Two protected 18650 cells, each 18.6 by 69.5 mm, lie side by side at the tail of a classroom robot. This part is the floor of their open holder and joins them electrically. Take its centre as datum, with x along the cells, whose axes are at y = ±10.5 mm. Upright end walls 1.6 mm thick have their inner faces at x = ±44.4, and each stands on two tabs, 6 mm wide, at y = ±10.5. Every cell has two spring clips, at x = -8 and 19, each with solder tabs 2 by 0.4 mm at 8.5 mm to either side along x. Three M3 posts support the holder at (5.5, -19), (-29, 0) and (29, 0), with screw heads 4.4 mm across. The cells' springs push the walls apart with 14 N. Yearly need: 2,000.

Walls and clips have to be held, and the walls connected as well, so the floor is a 1.6 mm FR4 board to which they are soldered. The clips grip only the cells' sleeves and carry no current. Their bare metal feet lie flat on the board's top, so the tracks between the walls run on its underside, clear of the posts. The clips' pads must touch no track and no other clip's pads, or worn sleeves could short a cell. It measures 104 by 44 mm. That leaves 5.8 mm of board outside the wall slots, which keeps their ends strong against the 14 N.

Each slot is 9 by 2 mm with round ends, as a 2 mm router leaves it. Its straight part is 7 mm long, so the square 6 mm tab drops in. The clips' tabs go through 3 mm round holes, which are simply drilled and leave room for the tabs' bends.

Three 3.2 mm holes take the post screws. Three supports cannot rock, so the board is not bent as it is screwed down. Two of the screws lie between the cells and one near the edge, where their low heads clear the round cells above.

The model, in build123d:

```python
"""Cell board."""

from build123d import *

PCB = 1.6
M3_CLEAR = 3.2
HOLDER_L = 104
HOLDER_W = 44
HOLDER_HOLES = [(5.5, -19), (-29, 0), (29, 0)]
CELL_PITCH = 21
WALL_X = 44.4
SLOT_L = 9
SLOT_W = 2
CLIP_XS = (-8, 19)
CLIP_TAB_X = 8.5
CLIP_HOLE = 3
SIDES = (-1, 1)
CELL_YS = [s * CELL_PITCH / 2 for s in SIDES]
CLIPS = [(x, y) for y in CELL_YS for x in CLIP_XS]

with BuildPart() as board:
    with BuildSketch():
        RectangleRounded(HOLDER_L, HOLDER_W, 1)
        with GridLocations(2 * WALL_X + PCB, CELL_PITCH, 2, 2):
            SlotOverall(SLOT_L, SLOT_W, rotation=90, mode=Mode.SUBTRACT)
    extrude(amount=PCB)
    with Locations(*HOLDER_HOLES):
        Hole(M3_CLEAR / 2)
    with Locations(*CLIPS), GridLocations(2 * CLIP_TAB_X, 0, 2, 1):
        Hole(CLIP_HOLE / 2)

result = board.part
```
